A thruster in an aluminium tube of 60 mm diameter hangs crosswise under an underwater vehicle. Two clamps 100 mm apart hold it, and you are designing their removable lower half: two per vehicle, 12 a year.

Datum is the tube's axis. The fixed upper half is 12 mm thick along the tube and 104 mm wide. Its lower face stops 1 mm above the axis, and it has M5 threads 15 mm deep at 45 mm either side. Cap screws of 25 mm length come from below.

The thruster weighs about 1.6 kg and pushes up to 50 N either way along its axis; only the clamps' grip holds it. The tube's surface must not be scratched or touched by steel other than through this part. Sea water, and removal with a hex key on deck.

Acetal grips without marking the tube, keeps it away from the steel frame and doesn't corrode. Six pairs a year are best routed from 12 mm sheet, the same thickness as the upper half.

The strap is a half ring of 60 mm bore with 8 mm of wall, and two ears that reach 52 mm out. It stops 1 mm short of the axis, so 2 mm stay open between the halves and the screws clamp the tube, not each other.

The ears are 11 mm deep. With 2 mm of gap, a 25 mm screw then enters the upper half's thread by 25 - 11 - 2 = 12 mm. The 5.5 mm holes leave 3.25 mm of material each side. Corners between ring and ears are rounded by 4 mm, where the ears bend.

Little force is needed: with four screws pressing on both halves and a friction of 0.2, 50 N asks for 50 / (8 x 0.2) = 31 N a screw.

The part in CadQuery (millimetres):

```python
"""Sway strap, drawn upside down: y points down from the tube's axis, and z runs along the tube."""

import math

import cadquery as cq

CLEAR = {2.5: 2.9, 3: 3.4, 4: 4.5, 5: 5.5, 6: 6.6, 8: 9}  # ISO 273 clearance holes
SPLIT = 1  # each half of a clamp stops this short of the axis
BLEND = 4  # inside corners of routed and laser-cut outlines
STERN_D = 60
YOKE_T = 12
YOKE_RING = 8
SWAY_BOLT = 45
SWAY_CLAMP_END = 52
SWAY_EAR = 12

ring_r = STERN_D / 2 + YOKE_RING
corner_x = math.sqrt(ring_r**2 - SWAY_EAR**2)  # where the ears meet the ring

strap = (
    cq.Workplane("XY")
    .moveTo(-SWAY_CLAMP_END, SPLIT)
    .lineTo(SWAY_CLAMP_END, SPLIT)
    .lineTo(SWAY_CLAMP_END, SWAY_EAR)
    .lineTo(corner_x, SWAY_EAR)
    .threePointArc((0, ring_r), (-corner_x, SWAY_EAR))
    .lineTo(-SWAY_CLAMP_END, SWAY_EAR)
    .close()
    .extrude(YOKE_T)
)

# The inside corners, at which the material wraps round
strap = (
    strap.edges("|Z")
    .edges(cq.selectors.BoxSelector((-ring_r, SWAY_EAR - 1, 0), (ring_r, SWAY_EAR + 1, YOKE_T)))
    .fillet(BLEND)
)

strap = strap.cut(cq.Workplane("XY").circle(STERN_D / 2).extrude(YOKE_T))

# Holes in the edge of the clamp, drilled towards its split
strap = (
    strap.copyWorkplane(cq.Workplane("ZX", origin=(0, SWAY_EAR, YOKE_T / 2)))
    .pushPoints([(0, -SWAY_BOLT), (0, SWAY_BOLT)])
    .hole(CLEAR[5])
)

result = strap
```
